Turns a shutter blade inside a high-vacuum chamber from a drive in the air below. Heights are from the chamber floor.

- Guide: a bronze bore of 10 mm from -40 to +10, entered from above. Two O-rings, 7 × 1.8 mm, must seal in it.
- Blade: 1.5 mm sheet with its underside at +116. It has a slot of 8.2 × 12.4 mm and is held by a washer and a vented M5 screw, drilled through so that no air stays under it in a blind hole.
- Drive: a coupling hub with a 10 mm bore, from -41.7 down, which grips up to 7.5 mm. An M4 set screw holds it.
- Torque: 0.8 N m at most, through 60°.
- Air pushes the shaft up with 8 N, which a washer under the guide takes. Something must also keep it from dropping.
- Hot metal vapour nearby; no coatings.
- Make 60 a year.

Blade, seals and coupling all sit on one axis, so a single turned bar of 304 carries them, 166.2 mm long.

- **Journal:** 9.95 mm in the 10 mm bore.
- **Seals:** two grooves, 7.1 mm at the root and 2.4 mm wide, at +2 and -14. Both stay inside the bore. The 1.8 mm cord is squeezed into 1.45 mm, or 19%.
- **Strength:** at the groove, 16 × 800 / (π × 7.1³) = 11 N/mm² in shear.
- **Collar:** 16 mm across, on top of the guide. It stops the shaft dropping.
- **Stem:** 12 mm up to the blade.
- **Blade seat:** two flats 8 mm apart drive the slot. They are 1.2 mm high under a 1.5 mm blade, so the washer clamps the blade and not the shaft.
- **Foot:** a flat 0.5 mm deep for the set screw.

It is turned from each end against the tailstock, and the flats are milled.

CAD program (OpenSCAD, mm):

```openscad
// Shutter shaft.

$fn = 96;
eps = 0.01;

PITCH = 0.8;     // M5
TAP_RUNOUT = 2;  // pitches of drilled hole under a blind thread
BOLT_HEAD_H = 10;
BOLT_L = 40;
SHUTTER_Z = 116;
SHUTTER_SHAFT = 10;
SHUTTER_FOOT = -49;
SHUTTER_SEAL_Z = [2, -14];
SHUTTER_GROOVE = [7.1, 2.4];
BLADE_FLATS = 8;
BLADE_GRIP = 1.2;
BLADE_THREAD = 11;
SHUTTER_STEM = 12;
SHUTTER_COLLAR = [16, 4];
FLAT = 0.5;
THRUST_WASHER = [10.2, 20, 1.5];
SHUTTER_HUB_Z = -BOLT_L - THRUST_WASHER[2] - 0.2;

r = SHUTTER_SHAFT / 2 - 0.025;
collar = BOLT_HEAD_H + SHUTTER_COLLAR[1];
top = SHUTTER_Z + BLADE_GRIP;
rim = SHUTTER_COLLAR[0] / 2;
stem = SHUTTER_STEM / 2;

// Blind thread from the origin down, with the tap's run-out under it.
module tapped_hole(d, depth, pitch) {
    translate([0, 0, -depth])
        cylinder(d = d, h = depth + eps);
    translate([0, 0, -depth - TAP_RUNOUT * pitch])
        cylinder(d = d - pitch, h = TAP_RUNOUT * pitch + eps);
}

module shaft_flat(d, a, b) {
    translate([d / 2 - FLAT, -d / 2, a - eps])
        cube([FLAT + 1, d, b - a + eps]);
}

module seal_groove() {
    rotate_extrude()
        translate([SHUTTER_GROOVE[0] / 2, -SHUTTER_GROOVE[1] / 2])
            square([2, SHUTTER_GROOVE[1]]);
}

difference() {
    rotate_extrude()
        polygon([
            [0, SHUTTER_FOOT],
            [r - 0.5, SHUTTER_FOOT],
            [r, SHUTTER_FOOT + 0.5],
            [r, BOLT_HEAD_H],
            [rim, BOLT_HEAD_H],
            [rim, collar],
            [stem, collar],
            [stem, top],
            [0, top]
        ]);

    for (z = SHUTTER_SEAL_Z)
        translate([0, 0, z])
            seal_groove();

    shaft_flat(SHUTTER_SHAFT, SHUTTER_FOOT, SHUTTER_HUB_Z);

    // flats that drive the blade
    for (side = [0, 1])
        mirror([side, 0, 0])
            translate([BLADE_FLATS / 2, -rim, SHUTTER_Z])
                cube([rim - BLADE_FLATS / 2, 2 * rim, BLADE_GRIP + eps]);

    translate([0, 0, top])
        tapped_hole(5, BLADE_THREAD, PITCH);
}
```
